Two side plates of a bag feeder stand in one plane, 1,210 mm apart, with a window between them where stacks of empty bags come through. Something has to join them under that window.

Both plates are 8 mm mild steel. The lower edge of one is 70 mm above the floor, that of the other 110 mm. Conveyors with the stacks cross the window from 390 mm upward. Cables lie on the floor, up to 100 mm high. Behind the joint, a chain with slats returns at about 150 mm height, and hands must be kept from it.

The feeder stands on feet 2,840 mm apart, and each side carries 300 kg, spread evenly. Count on this joint alone for the bending. 24 pieces a year, welded in.

The joint is a beam and a guard at once. A plain plate, 1,210 by 220 mm and 8 mm thick, is enough for the beam; as a guard it also takes a screwed-on strip below. It is laser-cut from the same S235 as its neighbours and lies flush with them, so the ends are simple butt welds.

At mid-span the moment is 2,943 N × 2,840 mm / 8 = 1.04 kN m. The plate's modulus is 8 × 220² / 6 = 64,500 mm³, which gives 16 N/mm². One of the threads for the strip sits near mid-span; it leaves 59,000 mm³, and 18 N/mm².

It reaches from 110 to 330 mm above the floor. The lower edge clears the cables and lines up with the higher of the two side plates. The upper edge stays 60 mm under the stack conveyors. The chain's return run at 150 mm is behind the plate, but the plate alone leaves it in reach: a hand fits through the 110 mm under the lower edge, and the slats run only about 30 mm higher and 90 mm behind. So the plate has four M6 threads, 15 mm above the lower edge, 65 mm from the ends and 360 mm apart, for a screwed-on strip of 3 mm sheet, 1,210 by 130 mm. The strip reaches down to 10 mm above the floor and is cut out closely round the cables. It is a piece of its own, asked of the feeder's designer, and the chain mustn't run without it.

The chain runs on behind the two side plates, and an arm reaches 850 mm through gaps as high as theirs. Their designers are asked for such strips too. On the plate with its edge at 70 mm, the strip is 1,050 by 90 mm, and so ends 850 mm past the chain. On the other it is 320 by 130 mm, and one more, 1,260 mm long, closes the feeder's end from 10 mm above the floor up to the cover there. These two are cut out round the feet, and the 320 mm one closely round the cables too.

The four threads are the only holes, laser-cut at 5 mm and tapped, and there are no folds.

CAD program (FreeCAD, mm):

```python
"""Lane sill."""

import FreeCAD as App
import Part
from FreeCAD import Vector

SIDE_T = 8  # conveyor side plates
WINDOW_X = 2500
TOWER_XS = (3710, 4030)
SILL_LEVEL = 330
STRIP_XS, STRIP_Z = [WINDOW_X + 65 + 360 * n for n in range(4)], 125  # M6 threads for the guard strip, drawn 6 mm wide


def make_lane_sill():
    piece = Part.makeBox(TOWER_XS[0] - WINDOW_X, SIDE_T, SILL_LEVEL - 110, Vector(WINDOW_X, 0, 110))
    # right through: either face can be the outer one
    holes = [Part.makeCylinder(3, SIDE_T + 2, Vector(x, -1, STRIP_Z), Vector(0, 1, 0)) for x in STRIP_XS]
    return piece.cut(holes)


result = make_lane_sill()
Part.show(result)
```
